A curved steel shell shields each feed roller of a harvester head from stumps and stones. It needs a foot by which it bolts under the motor's mounting plate, and comes off again when it's bent. That foot is what I want from you.

Datum: the roller's axis and the plate's underside. The plate offers five M12 threads at 186 mm radius, 22° apart. Its edge lies at 207 mm radius beside each thread, and is scalloped to 192 mm between them. The shell is 8 mm thick with an inside radius of 210 mm; it spans 116° and hangs 225 mm down from the foot. The motor, inside, has 125 mm radius down to 32 mm below the plate, then 148 mm. The roller starts 95 mm below the plate. A socket must reach the bolts from below, inside the shell.

When the head is laid on the ground, two shells carry it: 6 kN each, straight up. Quantity: 300 a year.

The foot joins a ring of bolts to a shell that stands 24 mm farther out, so it is a flat arc. I cut it from 10 mm S355 plate by laser, which follows any curve without a tool.

Its outer radius is 218 mm, flush with the shell's outside, and it spans the same 116°. The shell butts against its underside and is welded there. The ground's push then goes through the foot into the mounting plate, whose edge lies 3 mm inside the shell at each bolt, and the bolts only keep the foot from tipping over that edge. Between the bolts the plate is scalloped, and the shell bridges these gaps of 41 mm.

The inner radius is 160 mm. That leaves 26 mm from the bolts' centres to the edge, and 35 mm to the motor.

Five holes of 13.5 mm give the M12 bolts 1.5 mm of play, which takes up the error of a rolled and welded shell. The 24 mm from a bolt's axis to the shell let an ordinary socket turn.

The model, in CadQuery:

```python
"""Guard flange. z runs up the roller's axis from the foot's lower face, where the shell is welded; the mounting plate's underside is at z = 10."""

import math
import cadquery as cq

CLEAR = {4: 4.5, 5: 5.5, 6: 6.6, 8: 9, 10: 11, 12: 13.5, 16: 17.5, 20: 22, 24: 26}  # holes for bolts
GUARD_R = 210
GUARD_T = 8
GUARD_HALF = 58
GUARD_FLANGE_T = 10
GUARD_PCD = 372
GUARD_BOLTS = (-44, -22, 0, 22, 44)


def sin(angle):
    return math.sin(math.radians(angle))


def cos(angle):
    return math.cos(math.radians(angle))


def polar(radius, angle):
    return radius * cos(angle), radius * sin(angle)


flange = (
    cq.Workplane("XY")
    .moveTo(*polar(160, -GUARD_HALF))
    .lineTo(*polar(GUARD_R + GUARD_T, -GUARD_HALF))
    .threePointArc(polar(GUARD_R + GUARD_T, 0), polar(GUARD_R + GUARD_T, GUARD_HALF))
    .lineTo(*polar(160, GUARD_HALF))
    .threePointArc(polar(160, 0), polar(160, -GUARD_HALF))
    .close()
    .extrude(GUARD_FLANGE_T)
)
bolts = (
    cq.Workplane("XY")
    .pushPoints([polar(GUARD_PCD / 2, angle) for angle in GUARD_BOLTS])
    .circle(CLEAR[12] / 2)
    .extrude(GUARD_FLANGE_T)
)

result = flange.cut(bolts)
```
